Studs queue in a sloping channel above the gun's bore, and only one may drop per stroke. This lever has to hold the queue and let it advance when the push rod comes by.

Origin: nose face on the axis, x rearwards, z up. The lever swings in the vertical plane, in a slot 2.5 mm wide, on a 3 mm pin at x = 9, z = 8. The slot offers a rest at z = 6, from x = 29 to 31. The channel is 9.6 mm wide and rises 25 degrees rearwards from x = 38 on the axis; flanges are 9 mm and lead. The first one should be held about 25 mm up the channel.

The rod is 7.85 mm thick. It starts at x = 62 and has closed the channel once its tip passes x = 35. The stud ahead of it waits with its flange at x = 26. The first 22 mm of the bore are 10 mm wide. Rubber rings of 27 mm bore press down at x = 14.3 and 46. A nut above leaves the lever 8.7 degrees of swing. 1,000 a year, run oiled.

The order of events sets the shape: the rod must shut the channel before the hook lets go. So the cam sits near the front, with its tip at x = 17, where the rod arrives well after x = 35. A stud's flange runs ahead of the rod, though, and frees the hook after about 1.5 degrees, at x = 22. Behind an 11 mm stud the rod's tip is then at about x = 33, so the order still holds, but only by some 2 mm.

The cam's tip lies 3.0 mm above the axis, and the rod, 3.9 mm in radius, lifts it 0.9 mm. At 8.3 mm from the pin that is 6 degrees; a passing flange, pressed to the floor of the 10 mm bore with its top 4.0 mm above the axis, needs about 6.5, of the 8.7 available. The hook is 50 mm from the pin and rises about 5 mm. At rest it dips 1.9 mm into the channel, enough to catch a flange. Its face follows its own swing, so lifting doesn't drag the queue upwards.

A straight foot at z = 6 meets the slot's rest and fixes the closed position. Two saddles on the back, 13.9 mm from the axis, stand just proud of the rubber rings' bore and take their pressure.

It is O1 steel, laser cut, drilled, hardened, tumbled and blackened, 2.28 mm thick for free movement in the slot.

The part in FreeCAD (millimetres):

```python
"""Separating finger, drawn lying flat: y here is the brief's z (up), and the thickness runs along z."""

import FreeCAD as App
import Part
from FreeCAD import Vector

FEED_D = 9.6
FEED_X = 38
FEED_ANGLE = 25
SADDLE_R = 13.9
GATE_SEAT_R = 6
PIVOT_HOLE = 3.2
HEEL_R = 3.2
GATE_PIVOT = (9, 8)
GATE_T, HOOK_AT, HOOK_TIP, HOOK_BACK = 2.28, 25, 2.9, 7  # separating finger
HOOK_RAKE = 1.4  # the hook's face lies along its swing, so it doesn't lift the queue
GATE_CAM = [(13, 5.2, 2), (17, 2.9, 2), (25.5, 5, 2)]  # a long ramp ahead of the waiting stud; the rod alone lifts the hook clear
GATE_FOOT = [(27.5, GATE_SEAT_R, 2), (39, GATE_SEAT_R, 5)]
GATE_BACK = [(50.5, SADDLE_R, 5), (44, SADDLE_R, 3), (39, 11, 5), (24, 11, 5), (18, SADDLE_R, 3), (11.5, SADDLE_R, 2)]
FEED = App.Placement(Vector(FEED_X, 0, 0), App.Rotation(Vector(0, 1, 0), -FEED_ANGLE))


def plate(thickness, *corners):
    """A plate centred on XY through corners (x, y); a third number rounds that corner."""
    points = [Vector(c[0], c[1], -thickness / 2) for c in corners]
    outline = Part.makePolygon(points + points[:1])
    body = Part.Face(outline).extrude(Vector(0, 0, thickness))
    for x, y, radius in (c for c in corners if len(c) == 3):
        corner = Vector(x, y, 0)
        edge = min(body.Edges, key=lambda e: e.CenterOfMass.distanceToPoint(corner))
        body = body.makeFillet(radius, [edge])
    return body


def by_feed(along, above, *radius):
    """A corner measured along and above the axis of the feed channel."""
    point = FEED.multVec(Vector(along, 0, above))
    return point.x, point.z, *radius


def separating_corners():
    roof, front = FEED_D / 2 + 0.25, GATE_PIVOT[0] - HEEL_R
    hook = [by_feed(HOOK_AT - 2.5, roof, 1), by_feed(HOOK_AT - 1.5, HOOK_TIP, 0.5), by_feed(HOOK_AT, HOOK_TIP, 0.3),
            by_feed(HOOK_AT + HOOK_RAKE, HOOK_BACK, 1)]
    return [(front, GATE_CAM[0][1], 2.5), *GATE_CAM, *GATE_FOOT, *hook, *GATE_BACK, (front, GATE_PIVOT[1] + 2, 3)]


pivot_hole = Part.makeCylinder(PIVOT_HOLE / 2, 2 * GATE_T, Vector(*GATE_PIVOT, -GATE_T))
result = plate(GATE_T, *separating_corners()).cut(pivot_hole)
Part.show(result)
```
